Origin on a robot's last wrist axis, x up along it, z forward, y across. This body carries the hand's mechanism. It turns on a flange at x = -5, with an 8 mm bore and four M3 threads on a 17 mm circle, above a fixed drum of 67 mm diameter whose top is at x = -5.5. It holds a servo, 14 × 26 × 31 mm, facing forward at z = 33, shaft at x = 7, M2 threads at y = ±11. Two racks, z = 36 to 41, run 18 mm outward above and below the shaft, backs 10.4 mm from it. Each ends in a tab that comes out in front and carries a finger: x = -11.5 to -6.5, and when shut y = 13.5 to 23.5 for the upper rack, -13.5 to -23.5 for the lower. The upper rack's leg comes down to its tab at y = 23 to 28, and a rib on its front, x = 15 to 17.4, reaches z = 43. Two fingers slide across the front at z = 45.2 on a steel rail, 7 × 58 × 2 mm, centred on x = 0; each has a T-shaped runner at x = -18, neck 3 and head 7 mm wide, z = 39 to 42. Their backs reach up to x = -2.5; they carry 20 N at z = 84, either way up. The servo must come out from above, where a lid with a lip 27.7 mm wide covers it; the lid's M2.5 countersunk screw comes in from the side of positive y, at x = 12.5 and z = -2. The servo's lead comes in from behind, at x = 9. Sixty a year.

Tunnels, slits and T-slots that cross each other can't be milled from one block or moulded without many slides. Powder printing in PA12 makes them in one piece.

The body is 58 mm wide, round behind and square in front, with 2.5 mm side walls. The floor is 5 mm thick, because it takes the flange's countersunk screws; a short spigot centres it in the 8 mm bore. An opening 28 mm wide in the roof lets the servo in, and two lugs take its screws.

In front a chin hangs down to x = -24, 0.7 mm clear of the drum. The fingers' lower ends bear on it. With the hand inverted the load levers them off with 20 × (84 - 45) / 15.5 = 50 N, which the T-slots hold behind a 2.5 mm lip. The slots have 0.3 mm play at each side and 0.5 mm over the head, so the racks and not the slots guide the grip. The racks' tunnels are 0.2 mm clear all round, for grease.

CAD program (build123d, mm):

```python
"""Gripper housing."""

import math
from build123d import *

PLAY = 0.3  # on the diameter, between a print and what it locates
SEAM = 0.2
CLEAR = {2: 2.4, 2.5: 2.9, 3: 3.4, 4: 4.5, 5: 5.5, 6: 6.6, 8: 9}
SUNK_HEAD = 2.24  # x d, ISO 10642
RIM_SCREW = 2.5
J7_OUTPUT_CIRCLE = 17
GRIP_W, GRIP_X, GRIP_FRONT, GRIP_EDGE = 58, (-5, 19.5), 45, 1.5
GRIP_WALL, GRIP_SLOT = 2.5, (3.5, 13.5)  # the front is open between the rail and the roof's lip
CHIN_X, CHIN_BACK, CHIN_W = -24, 34.2, (41, 52)  # the fingers' heels bear on it
GRIP_LID = 32
GRIP_LID_Z = (-2, 36)
GEAR_X, GEAR_MODULE, GEAR_TEETH, GEAR_SHIFT, RACK_Z = 7, 1, 12, 0.3, (36, 41)
RACK_BACK = 10.4
RACK_RIB = (2.4, 2)
RACK_CORNER = 3
RACK_LEG_Y = (23, 28)
TAB_X = (-11.5, -6.5)
TAB_Y = (13.5, 23.5)
LID_SCREW_X, LID_SCREW_Z, LID_LEG_W = 12.5, GRIP_LID_Z[0], 6.5
SERVO = (14, 26, 31)
SERVO_FACE = 33
SERVO_SCREW_Y = 11
RAIL = (7, GRIP_W, 2)
FINGER_ROOT = GRIP_FRONT + SEAM
HEEL_Y = 3
HEEL_T = 4
RUNNER_X, RUNNER_W, RUNNER_Z = -18, (3, 7), (39, 42)  # a T on each heel (neck, head) slides in a greased slot, and keeps the heel from lifting off the chin
RUNNER_LIFT = 0.5  # play over its head, so that the racks carry the grip
CUT = Mode.SUBTRACT
ALONG_X = Plane((0, 0, 0), (0, 1, 0), (1, 0, 0))  # sketch in (y, z)
ALONG_Y = Plane((0, 0, 0), (0, 0, 1), (0, 1, 0))  # sketch in (z, x)


def polar(r, angle, about=(0, 0)):
    return about[0] + r * math.cos(math.radians(angle)), about[1] + r * math.sin(math.radians(angle))


def circle_of(d, count, first=0, about=(0, 0)):
    return [polar(d / 2, first + 360 * k / count, about) for k in range(count)]


def radial(angle, r, z, about=(0, 0)):
    """A plane on a cylinder, looking outward."""
    return Plane((*polar(r, angle, about), z), (0, 0, 1), (*polar(1, angle), 0))


def within(outer, plane):
    """A plane given in outer's coordinates."""
    return Plane(outer.location * plane.location)


def facing(on, at, z, way=1):
    """A plane at a point of another, looking along its z or against it."""
    return within(on, Plane((*at, z), (1, 0, 0), (0, 0, way)))


def prism(sketch, z0, z1, on=Plane.XY, mode=Mode.ADD):
    extrude([face.moved(on.offset(z0).location) for face in sketch.faces()], amount=z1 - z0, dir=on.z_dir, mode=mode)


def rod(d, z0, z1, at=((0, 0),), on=Plane.XY, mode=Mode.ADD):
    with BuildSketch() as s:
        with Locations(*at):
            Circle(d / 2)
    prism(s.sketch, z0, z1, on, mode)


def bore(d, z0, z1, at=((0, 0),), on=Plane.XY):
    rod(d, z0, z1, at, on, CUT)


def outline(points):
    with BuildSketch() as s:
        Polygon(*points, align=None)
    return s.sketch


def block(x, y, z, on=Plane.XY, mode=Mode.ADD):
    (x0, x1), (y0, y1) = sorted(x), sorted(y)
    prism(outline([(x0, y0), (x1, y0), (x1, y1), (x0, y1)]), *sorted(z), on, mode)


def turned(profile, on=(Plane.XY,), mode=Mode.ADD):
    """A half section of (radius, z) points, revolved about each plane's z."""
    section = outline(profile).faces()[0].moved(Plane.XZ.location)
    add([Solid.revolve(section, 360, Axis.Z).moved(plane.location) for plane in on], mode=mode)


def broken(profile):
    """A half section in which a third number chamfers that corner."""
    points = []
    for before, corner, after in zip([profile[-1], *profile], profile, [*profile[1:], profile[0]]):
        for other in (before, after) if len(corner) > 2 else ():
            far = math.dist(corner[:2], other[:2])
            points.append(tuple(round(corner[k] + (other[k] - corner[k]) * corner[2] / far, 4) for k in (0, 1)))
        if len(corner) == 2:
            points.append(corner)
    return points


def countersink(d, depth, planes):
    """Clearance holes for flush ISO 10642 screws, under planes that look outward."""
    head, hole = SUNK_HEAD * d / 2, CLEAR[d] / 2
    turned([(0, 1), (head, 1), (head, 0), (hole, hole - head), (hole, -depth), (0, -depth)], planes, CUT)


def spigot(d, length, plane):
    turned(broken([(0, -0.5), (d / 2, -0.5), (d / 2, length, 0.8), (0, length)]), [plane])


def d_shape(width, front, centre=0):
    """Round at the back and square in front; in (y, z)."""
    with BuildSketch() as s:
        with BuildLine():
            ThreePointArc((-width / 2, centre), (0, centre - width / 2), (width / 2, centre))
            Polyline((width / 2, centre), (width / 2, front), (-width / 2, front), (-width / 2, centre))
        make_face()
    return s.sketch


RACK_LINE = GEAR_MODULE * (GEAR_TEETH / 2 + GEAR_SHIFT)
RACK_TIP, GEAR_ROOM = RACK_LINE - GEAR_MODULE, RACK_LINE + GEAR_MODULE + PLAY
RIB_X = (GEAR_X + RACK_BACK - RACK_RIB[0], GEAR_X + RACK_BACK)
RAIL_X, RAIL_Z = (GRIP_SLOT[0] - RAIL[0], GRIP_SLOT[0]), (GRIP_FRONT - RAIL[2], GRIP_FRONT)
GRIP_FLOOR, GRIP_HATCH_W = GEAR_X - SERVO[0] / 2, GRIP_LID - 4
SERVO_SCREWS = [(GEAR_X, side * SERVO_SCREW_Y) for side in (1, -1)]
SERVO_LUG_Z = RACK_Z[0] - SEAM
GRIP_LEAD_X = 9
LID_SCREW, LID_LEG = (facing(ALONG_Y, (LID_SCREW_Z, LID_SCREW_X), y) for y in (GRIP_W / 2 - PLAY, (GRIP_HATCH_W - PLAY) / 2))
LID_LEG_Z = (LID_SCREW_Z - LID_LEG_W / 2, LID_SCREW_Z + LID_LEG_W / 2)


def rack_ways():
    """The racks' tunnels across the front, and the slits for their tabs"""
    out, depth, tab = GRIP_W / 2 + 1, (RACK_Z[0] - SEAM, RACK_Z[1] + SEAM), (TAB_X[0] - SEAM, TAB_X[1] + SEAM)
    for side, start in ((1, GRIP_WALL - GRIP_W / 2), (-1, -out)):
        block((GEAR_X + side * (RACK_TIP - SEAM), GEAR_X + side * (RACK_BACK + SEAM)), (start, out), depth, mode=CUT)
        block(tab, (side * (TAB_Y[0] - SEAM), side * out), (depth[0], GRIP_FRONT), mode=CUT)
    block((RIB_X[0] - SEAM, RIB_X[1] + SEAM), (GRIP_WALL - GRIP_W / 2, out), (depth[0], depth[1] + RACK_RIB[1]), mode=CUT)
    block((tab[0], RIB_X[1]), (RACK_LEG_Y[0] - RACK_CORNER - SEAM, out), depth, mode=CUT)
    block((tab[0], GEAR_X - RACK_BACK), (-out, RACK_CORNER + SEAM - TAB_Y[0]), depth, mode=CUT)
    block((GRIP_FLOOR - 1, GRIP_SLOT[1]), (-GEAR_ROOM, GEAR_ROOM), (SERVO_FACE, depth[1]), mode=CUT)
    bore(2 * GEAR_ROOM, SERVO_FACE, depth[1], [(GEAR_X, 0)])


def runner_section(play=0.0, lift=0.0):
    """In (z, x): a finger's T, or with play its slot in the chin."""
    (neck, head), (back, front) = (wide / 2 + play for wide in RUNNER_W), RUNNER_Z
    side = [(FINGER_ROOT + HEEL_T / 2, neck), (front + lift, neck), (front + lift, head), (back - play, head)]
    return outline([*((z, RUNNER_X + x) for z, x in side), *((z, RUNNER_X - x) for z, x in side[::-1])])


def on_points(points, z, way=1, on=Plane.XY):
    return [facing(on, at, z, way) for at in points]


(low, top), half, inside = GRIP_X, GRIP_W / 2, GRIP_W / 2 - GRIP_WALL
with BuildSketch() as roof:
    add(d_shape(GRIP_W, GRIP_FRONT))
    fillet(roof.vertices().group_by(Axis.Y)[-1], RAIL[2])
with BuildPart() as p:
    prism(roof.sketch, GRIP_SLOT[1], top, ALONG_X)
    fillet(p.edges().group_by(Axis.X)[-1], GRIP_EDGE)
    prism(d_shape(GRIP_W, RAIL_Z[0]), low, GRIP_SLOT[1], ALONG_X)
    chin = [(CHIN_W[0] / 2, CHIN_BACK), (CHIN_W[1] / 2, RAIL_Z[0]), (CHIN_W[1] / 2, GRIP_FRONT)]
    prism(outline([*chin, *((-y, z) for y, z in chin[::-1])]), CHIN_X, RAIL_X[0] - SEAM / 2, ALONG_X)
    for side in (1, -1):
        prism(runner_section(PLAY, RUNNER_LIFT), side * (HEEL_Y - 1), side * half, ALONG_Y, CUT)
    prism(d_shape(2 * inside, SERVO_FACE), GRIP_FLOOR, top - GRIP_WALL, ALONG_X, CUT)
    block((LID_SCREW_X - 4, top - 2), (GRIP_HATCH_W / 2, half - 1), LID_LEG_Z)
    prism(d_shape(GRIP_HATCH_W, SERVO_FACE, GRIP_LID_Z[0]), GEAR_X, top, ALONG_X, CUT)
    countersink(RIM_SCREW, half, [LID_SCREW])
    block(GRIP_SLOT, (-inside, inside), (SERVO_FACE, GRIP_FRONT), mode=CUT)
    for side in (1, -1):  # two lugs for the servo
        block((GRIP_SLOT[0], 2 * GEAR_X - GRIP_SLOT[0]), (side * GEAR_ROOM, side * (2 * SERVO_SCREW_Y - GEAR_ROOM)), (SERVO_FACE, SERVO_LUG_Z))
    countersink(2, 3, on_points(SERVO_SCREWS, SERVO_LUG_Z))
    rack_ways()
    countersink(3, 6, on_points(circle_of(J7_OUTPUT_CIRCLE, 4, 45), GRIP_FLOOR, on=ALONG_X))
    spigot(8 - PLAY, 2, facing(ALONG_X, (0, 0), low, -1))
    bore(9, -5, 1, on=within(ALONG_X, radial(-90, half, GRIP_LEAD_X)))  # lets the servo's lead in from behind

result = p.part
```
